We need the terminal that joins an AA cell to the switch board in a battery toy. Two go in each toy, 80,000 a year, one at a plus end and one at a minus end; both should be the same part.

Datum: the point where the cell's axis meets the end wall of the battery well. The terminal slides down a groove against that wall, at least 9.4 mm wide and 0.6 mm deep, and may lie up to 0.2 mm behind the datum. Two plastic shoulders stand 1.7 mm out from the wall, 6.6 mm apart. A cell's plus pip, 5.5 mm across and at least 1 mm high, must make contact between them; a flat cell end resting on the shoulders must not. At the minus end a coil spring of 3.8 mm inside diameter is soldered on, needs centring, and presses with up to 4.7 N.

The board's underside is 11.9 mm above the axis. It is 1.2 mm thick, with a 1.5 mm hole for soldering. Current: 0.4 A, 1.2 A at worst.

The contact point has to lie behind the shoulders, but by less than the 1 mm pip. A flat 0.3 mm strip with a 0.8 mm dimple reaches 1.1 mm from its back, which is 0.6 to 0.8 mm short of the shoulders. A pip touches it and a flat end does not.

The dimple is 3.6 mm across at its foot, so it also centres the 3.8 mm spring and one part does both jobs. The wall backs the strip, so it needs no spring temper: mild steel DC01, stamped in one die and nickel plated against rust and for soldering.

The strip is 9 mm wide for the groove, with its lower corners cut off by 1 mm as a lead-in. At the top its shoulders stop under the board, and a 1.2 mm tail goes through the hole and stands 1 mm proud for the solder. At 1.2 A the tail carries 1.2 / 0.36 = 3.3 A/mm², which is harmless over 2 mm.

The part in CadQuery (millimetres):

```python
"""Single contact."""

import cadquery as cq

CELL_Z = -5.9
STRIP = 0.3
CONTACT_WIDTH = 9
CONTACT_TAIL = (1.2, 2.2)
DIMPLE = (2, 0.8)
BOARD_AT = (-3, 92, 6)


def contact_leg(x):
    """The lower corners of a leg about the cell's axis at (x, 0), cut off as a lead-in."""
    half = CONTACT_WIDTH / 2
    return [(x - half, 1 - half), (x - half + 1, -half), (x + half - 1, -half), (x + half, 1 - half)]


def single_outline():
    """Its shoulders lie under the board, and its tail is soldered in it."""
    half, tail, top = CONTACT_WIDTH / 2, CONTACT_TAIL[0] / 2, BOARD_AT[2] - CELL_Z
    return [*contact_leg(0), (half, top), (tail, top), (tail, top + CONTACT_TAIL[1]), (-tail, top + CONTACT_TAIL[1]), (-tail, top), (-half, top)]


SINGLE_DIMPLES = [0]

r, high = DIMPLE[0] / 2, DIMPLE[1]
cone = cq.Solid.makeCone(r + high, r, high)
dimples = (
    cq.Workplane("XY")
    .pushPoints([(x, 0) for x in SINGLE_DIMPLES])
    .eachpoint(lambda loc: cone.moved(loc))
)

strip = (
    cq.Workplane("XY")
    .polyline(single_outline())
    .close()
    .extrude(STRIP)
    .union(dimples.translate((0, 0, STRIP)))
    .cut(dimples)
)

result = strip
```
